A gearmotor's wheel end, 80,000 a year: it takes the last 2:1 reduction and drives a pushed-on wheel, with 0.078 N m at stall and 200 rpm running free. All heights run outward from the gearbox's middle plane. A 15-tooth nylon pinion (module 0.5, 20 degrees, shift +0.2) stands 11.25 mm to one side, from 4.8 to 8.1. The case wall, from 8.2 to 9.4, has a 7.3 mm bore to run in. The wheel's socket fits a 5.4 mm round with flats 3.6 mm apart, from a shoulder at 10.5 to the tip at 18.4, and the pattern wants a hole of about 1.9 mm in the tip. A steel core pin joins this piece to the shaft's other half: 3 mm thick up to 9, then coned to a 1.9 mm knurled tip that ends at 14.4. Another gear spins on that pin up to 5.0. The wheel bends the shaft with about 95 N mm at the shoulder.

Gear, flange, journal and flatted end are one acetal moulding, so no joint has to carry the 0.078 N m. The gear has 30 teeth for the 2:1, with a -0.2 shift to suit the pinion. Its 2.6 mm face carries 0.078/0.0075 = 10.4 N at stall.

A 9 mm flange beside the gear takes end thrust, 0.15 mm short of the case wall. The 7.2 mm journal has 0.1 mm of play in its bore.

Bending is the core pin's work. Its stepped blind seat is 0.02 mm tight on body and tip and goes through the journal into the flatted end. The pin stands on the seat's floor, which sets the distance between the two halves. The tip hole is 3 mm deep, so 1 mm of solid plastic is left between it and that floor.

The flatted end tapers by 0.6 degrees a side for the mould. It has the full 5.4 x 3.6 mm at the shoulder and about 0.17 mm less at the tip.

CAD program (CadQuery, mm):

```python
"""Output shaft."""

import math
import cadquery as cq

FINE_DRAFT = 0.6  # the finer one for holes, seats and thin walls
FINE_SLOPE = math.tan(math.radians(FINE_DRAFT))
CASE_T = 18.8
CASE_WALL = 1.2
SHAFT_D, SHAFT_FLATS, SHAFT_L, FLAT_L, JOURNAL_D, END_HOLE = 5.4, 3.6, 36.8, 7.9, 7.2, (1.8, 3)
THRUST_D, THRUST_T, THRUST_PLAY = 9, 1, 0.15
CORE_PIN_D, CORE_PIN_BODY, CORE_PIN_TIP_D, CORE_PIN_L = 3, 18, 1.9, 28.8  # its tips reach through the journals into the flatted ends
CORE_PIN_CONE = 1
KNURL_GRIP = 0.02
RUN, LEAD_IN = 0.2, 0.3  # loose play and chamfer of the mouldings
MODULE, PRESSURE_ANGLE, DEDENDUM, TOOTH_THINNING = 0.5, 20, 1.2, 0.05
STEP_WHEEL = (30, -0.2, 1)
OUTPUT_Z = (5.1, 7.7)
HALF_T = CASE_T / 2
CEILING = HALF_T - CASE_WALL
FLANGE_Z = CEILING - THRUST_PLAY
SHOULDER_Z = SHAFT_L / 2 - FLAT_L


def polar(radius, degrees):
    return radius * math.cos(math.radians(degrees)), radius * math.sin(math.radians(degrees))


def double_d(diameter, flats, z):
    """A circle with two flats, which face +y and -y."""
    r, y = diameter / 2, flats / 2
    x = math.sqrt(r**2 - y**2)
    return (
        cq.Workplane("XY", origin=(0, 0, z))
        .moveTo(-x, -y)
        .lineTo(x, -y)
        .threePointArc((r, 0), (x, y))
        .lineTo(-x, y)
        .threePointArc((-r, 0), (-x, -y))
        .close()
        .val()
    )


def cored_hole(diameter, length):
    """A moulded hole of that diameter at its far end; it opens toward z = 0."""
    mouth = diameter + 2 * length * FINE_SLOPE
    return cq.Workplane(obj=cq.Solid.makeCone(mouth / 2, diameter / 2, length))


def shaft_section(z):
    """The TT standard shaft, 5.4 x 3.6, at z from its shoulder. Shaft and sockets have the same slight taper."""
    taper = 2 * z * FINE_SLOPE
    return double_d(SHAFT_D - taper, SHAFT_FLATS - taper, z)


def half_tooth(wheel, radius):
    """Half the angle, in degrees, that an involute tooth takes up at a radius."""
    teeth, shift, _ = wheel
    angle = math.radians(PRESSURE_ANGLE)
    pitch_r = MODULE * teeth / 2
    thickness = MODULE * (math.pi / 2 + 2 * shift * math.tan(angle)) - TOOTH_THINNING
    there = math.acos(min(1, pitch_r * math.cos(angle) / radius))
    return math.degrees(thickness / (2 * pitch_r) + math.tan(angle) - angle - math.tan(there) + there)


def gear_outline(wheel, z):
    """Involute spur gear on a plane at z, with a tooth on +x."""
    teeth, shift, addendum = wheel
    pitch_r = MODULE * teeth / 2
    root, tip = pitch_r + MODULE * (shift - DEDENDUM), pitch_r + MODULE * (shift + addendum)
    start = max(root, pitch_r * math.cos(math.radians(PRESSURE_ANGLE)))
    flank = [(r, half_tooth(wheel, r)) for r in (start, (start + tip) / 2, tip)]
    foot = flank[0][1]
    step = 360 / teeth
    outline = cq.Workplane("XY", origin=(0, 0, z)).moveTo(*polar(root, -foot))
    for tooth in range(teeth):
        middle = tooth * step
        rise = [polar(r, middle - half) for r, half in flank]
        fall = [polar(r, middle + half) for r, half in reversed(flank)]
        outline = (
            outline.lineTo(*rise[0])
            .threePointArc(rise[1], rise[2])
            .threePointArc(polar(tip, middle), fall[0])
            .threePointArc(fall[1], fall[2])
            .lineTo(*polar(root, middle + foot))
            .threePointArc(polar(root, middle + step / 2), polar(root, middle + step - foot))
        )
    return outline.close()


def shaft_end():
    """Thrust flange, journal and flatted end."""
    flats = (
        cq.Workplane(obj=cq.Solid.makeLoft([shaft_section(z) for z in (0, FLAT_L)], True))
        .faces(">Z")
        .edges()
        .chamfer(LEAD_IN)
    )
    return (
        cq.Workplane("XY", origin=(0, 0, FLANGE_Z - THRUST_T))
        .circle(THRUST_D / 2)
        .extrude(THRUST_T)
        .faces(">Z")
        .workplane()
        .circle(JOURNAL_D / 2)
        .extrude(SHOULDER_Z - FLANGE_Z)
        .faces(">Z")
        .edges()
        .chamfer(LEAD_IN)
        .union(flats.translate((0, 0, SHOULDER_Z)))
        .cut(cored_hole(*END_HOLE).rotate((0, 0, 0), (1, 0, 0), 180).translate((0, 0, SHAFT_L / 2)))
    )


def core_pin_seat(mouth):
    """The stepped blind hole for the core pin. Its body is tight, its knurled tip bites into the wall and stands on the floor."""
    body, tip = (CORE_PIN_D - KNURL_GRIP) / 2, (CORE_PIN_TIP_D - KNURL_GRIP) / 2
    step, floor = CORE_PIN_BODY / 2 + RUN, CORE_PIN_L / 2
    return (
        cq.Workplane("XZ")
        .polyline([(0, mouth), (body + LEAD_IN, mouth), (body, mouth + LEAD_IN), (body, step), (tip, step + CORE_PIN_CONE), (tip, floor), (0, floor)])
        .close()
        .revolve(360, (0, 0), (0, 1))
    )


shaft = (
    shaft_end()
    .union(gear_outline(STEP_WHEEL, OUTPUT_Z[0]).extrude(OUTPUT_Z[1] - OUTPUT_Z[0]))
    .cut(core_pin_seat(OUTPUT_Z[0]))
)

result = shaft
```
